Two signal lamps sit on a circuit board under the top of a household robot. Each needs a light guide that brings its light to the surface.

Heights are in mm above the board's top face:
- The lamp is surface mounted, at most 2.5 across its corners, and centred under the hole.
- The cover has a round hole of 4.6. Its underside, a flat boss 7.4 across, is at 6.9. Its outer surface is at about 10.4.
- The light should be visible from the side as well as from above.
- The guide must not fall out or be pushed in by a finger, and must not press on the lamp.
- It is dropped into the upturned cover before the board is fitted.
- 200,000 a year.

The light has to travel 10 mm, and a finger may press on the end, so I use polycarbonate, injection moulded in one piece.

The top is a 4.4 mm plug with 0.1 mm of air round it in the hole. It ends in a dome 1.6 mm above the surface, which can be seen from the side. A flange 6.4 mm across bears against the cover's underside, so the lens can't come out. Below it, a tube about 5 mm across stands over the lamp and ends 0.2 mm above the board. The board therefore traps the lens without any fastening, and takes the push of a finger.

The tube's bore is 2.9 mm wide at its foot, which clears the lamp. It narrows upward to leave the core, and stops 2 mm below the crown. The gate is on the flange, where it doesn't show.

CAD program (CadQuery, mm):

```python
"""Lens. A domed cap on a tube that stands over its lamp, shut in between cover and board. The board's top face is at z = 63.6."""

import cadquery as cq

PLAY = 0.2
PCB = 1.6
RIM_IN = 75
BUTTON_SEAT = 70.5
LENS_D = 4.4
KEY_BOARD_Z = 62

r, foot, flange, top = LENS_D / 2, KEY_BOARD_Z + PCB + PLAY, BUTTON_SEAT - 1.2, RIM_IN + 0.6

result = (
    cq.Workplane("XZ")
    .moveTo(1.45, foot)
    .lineTo(2.5, foot)
    .lineTo(2.6, flange)
    .lineTo(r + 1, flange)
    .lineTo(r + 1, BUTTON_SEAT)
    .lineTo(r, BUTTON_SEAT)
    .lineTo(r, top - 1.9)
    .tangentArcPoint((r - 1.9, top), relative=False)
    .lineTo(0, top)
    .lineTo(0, top - 2)
    .lineTo(0.95, top - 2)
    .close()
    .revolve(360, (0, 0), (0, 1))
)
```
